- Keeps a small spur pinion on the shaft of a servo motor in a robot's elbow.
- Datum: the pinion's outer end face. The shaft, Ø19, ends 1 mm below it and has an M5 thread.
- The pinion's bore is 19, with a keyway 6 wide that reaches 12.2 from the axis. Its tooth roots lie at Ø35.
- An M5 x 16 cap screw of class 12.9, with a head 8.5 across and 5 high, goes through the part.
- A reducer stands 12 beyond the datum.
- Straight teeth, so no steady thrust; vibration and reversals up to 5,000 rpm, in grease.
- 300 a year.

The screw's head is far smaller than the pinion's bore, so something must bridge the hole and press on the pinion's face. As the shaft ends 1 mm short, a flat disc does it: all the clamping force goes to the pinion.

The disc is 26 across. It bears on a ring 3.5 wide round the bore and covers the corners of the keyway, which lie 12.6 from the axis, so the key can't creep out. It also stays well inside the tooth roots and can't touch the mating gear.

It is 5 thick, which with the screw's head makes 10 of the 12 mm before the reducer. Fully tightened, the screw pulls with about 12 kN, at a mean radius of 3.5 under its head, and the disc rests on the edge of the bore at 9.5. Across its middle that bends it with 12,000 x 6 / π = 22,900 Nmm. The section there is 20.5 wide, and in normalised C45, at 305 MPa, it yields right through at 20.5 x 5² / 4 x 305 = 39,100 Nmm. A disc 3 thick would do so at 14,100 Nmm: it would dish toward the shaft's end, and the pinion would lose clamping force. At 5 thick the screw still has 10 mm of thread in the shaft, and 2 mm stay free before the reducer. The hole is 5.5 for the M5 screw. C45 is firmer under a screw head than mild steel, and a lathe faces, drills and parts the disc from bar without a tool of its own.

The model, in FreeCAD:

```python
"""J4 pinion washer."""

import FreeCAD as App
import Part
from FreeCAD import Vector

CLEAR = {3: 3.4, 4: 4.5, 5: 5.5, 6: 6.6, 8: 9, 10: 11, 12: 13.5}
J4_WASHER = (26, CLEAR[5], 5)


def bore(part, d, start, end):
    return part.cut(Part.makeCylinder(d / 2, end - start, Vector(0, 0, start)))


def washer(d, hole, thick):
    part = Part.makeCylinder(d / 2, thick)
    return bore(part, hole, 0, thick)


result = washer(*J4_WASHER)
Part.show(result)
```
